An extension screw in the top of a bottle jack's ram gives 25 mm of quick approach, and this part is its nut; it passes up to 207 kN from the screw into the ram. Heights are from the jack's sole with jack and screw run in: the ram is a 47.85 mm tube that ends at 204 mm, bored to 36 mm from there down to 175; the screw is M27 x 2, threaded from 156 to 208, with a 46 mm collar whose underside must rest at 212 and a 4 x 32 mm cross pin centred at 149 that must stop it after 25 mm. The ram's end also draws down into a 48 mm guide that reaches up to 209, and we need 3,000 a year.

The nut is a flanged sleeve turned from 42CrMo4 bar, which yields at 650 MPa in this thickness; spigot and thread are cut in one chucking, so the screw stands in line with the ram.

Its 36.04 mm spigot presses into the ram with 0.04 mm of grip, and the flange sits on the ram's end. The flange is 8 mm thick and bears 207,000 / (π × 36 × 8) = 229 MPa in shear. At 47.8 mm across it follows the ram into the 48 mm guide.

The thread runs through the whole 36 mm. With the screw fully out, about 30 mm still engage. Three quarters of that lies below the flange, so the spigot hangs from it with some 155 kN on π/4 × (36² − 27²) = 445 mm², about 350 MPa.

Both ends are working faces. The top, at 212 mm, takes the collar when the screw is run in, which spares the thread. The bottom, at 176, meets the cross pin after exactly 25 mm.

The part in FreeCAD (millimetres):

```python
"""Ram sleeve."""

import FreeCAD as App
import Part
from FreeCAD import Vector

CORNER_RADIUS = 0.5
RELIEF_DEPTH = 0.3
RAM_D, RAM_TOP, SLEEVE_TOP = 48, 204, 212
RAM_SEAT_D = 36
SLEEVE_Z = 176
PRESS_FIT = 0.04
SCREW_D = 27


def half_section(*outline):
    """The half section of a round piece, corner by corner: radius, z."""
    points = [Vector(r, 0, z) for r, z in outline]
    return Part.Face(Part.makePolygon(points + points[:1]))


def circles(shape, radius):
    """The round edges of a shape that have the given radius."""
    return [e for e in shape.Edges if isinstance(e.Curve, Part.Circle) and abs(e.Curve.Radius - radius) < 0.01]


thread, spigot, flange = SCREW_D / 2, (RAM_SEAT_D + PRESS_FIT) / 2, RAM_D / 2 - 0.1
section = half_section((thread, SLEEVE_Z), (spigot - 0.5, SLEEVE_Z), (spigot, SLEEVE_Z + 2), (spigot, RAM_TOP),
                       (flange, RAM_TOP), (flange, SLEEVE_TOP - 2), (flange - 1, SLEEVE_TOP), (thread, SLEEVE_TOP))
sleeve = section.revolve(Vector(0, 0, 0), Vector(0, 0, 1), 360)

shoulder = [e for e in circles(sleeve, spigot) if abs(e.Curve.Center.z - RAM_TOP) < 0.01]
sleeve = sleeve.makeFillet(CORNER_RADIUS, shoulder)
sleeve = sleeve.makeChamfer(RELIEF_DEPTH, circles(sleeve, thread))

result = sleeve
Part.show(result)
```
